When a terminal clamp is wound shut, a gap opens behind it into which a wire could be pushed by mistake; this part must close that gap and leave the clamp's own opening free. Depths are from the rail face with the clamp open. The steel clamp has side walls from 4.8 to 6.8 mm off the centreline, each with a notch from 17 to 19 mm in depth and 1.4 mm deep in its rim, and it travels 8 mm forward. The wire mouth above it is 8.4 mm wide, from 15.4 to 23.5 mm. The case leaves a channel 12.5 mm wide, 1.25 mm high above the rim, from 4.9 to 27.2 mm. A 3.4 mm adjusting hole at 10.2 mm must be clear when the clamp is shut. Yearly need: 1.8 million, indoors.

The simplest drive is the clamp itself, so the shutter is a flat U that rides on its rim. Two lugs, 1.8 mm long and 1.3 mm deep, drop into the 2 mm notches and carry it both ways.

The solid part runs from 5.1 to 15.1 mm. With the clamp open it ends 0.3 mm behind the mouth. After 8 mm of travel it covers 13.1 to 23.1 mm, which shuts the mouth behind the clamp and clears the adjusting hole by 1.2 mm. The arms stand 8.6 mm apart, so they stay outside the 8.4 mm mouth.

It is moulded in PA6 V0, which insulates and slides in the case without grease. At 1 mm thick it has 0.25 mm of play under the channel's roof, and its 12.2 mm width leaves 0.15 mm at each side.

The part in OpenSCAD (millimetres):

```openscad
// Shutter.

$fn = 96;

PLAY = 0.1;
SHUTTER_X = [5.1, 15.1];
SHUTTER_T = 1;
SHUTTER_Z = 6.1;
CAGE_NOTCH = [17, 19];
NOTCH_DEPTH = 1.4;
eps = 0.01;

// Rides on the cage and shuts the mouth behind it, so that a wire can enter only the clamp
rear = CAGE_NOTCH[0] + PLAY;
front = CAGE_NOTCH[1] - PLAY;

module plate() {
    linear_extrude(SHUTTER_T)
        difference() {
            translate([SHUTTER_X[0], -SHUTTER_Z])
                square([front - SHUTTER_X[0], 2 * SHUTTER_Z]);
            translate([SHUTTER_X[1], -4.3])
                square([front - SHUTTER_X[1] + eps, 2 * 4.3]);
        }
}

// lugs in the cage's notches
module lug() {
    translate([rear, 4.9, PLAY - NOTCH_DEPTH])
        cube([front - rear, SHUTTER_Z - 4.9, NOTCH_DEPTH - PLAY + SHUTTER_T]);
}

union() {
    plate();
    lug();
    mirror([0, 1, 0]) lug();
}
```
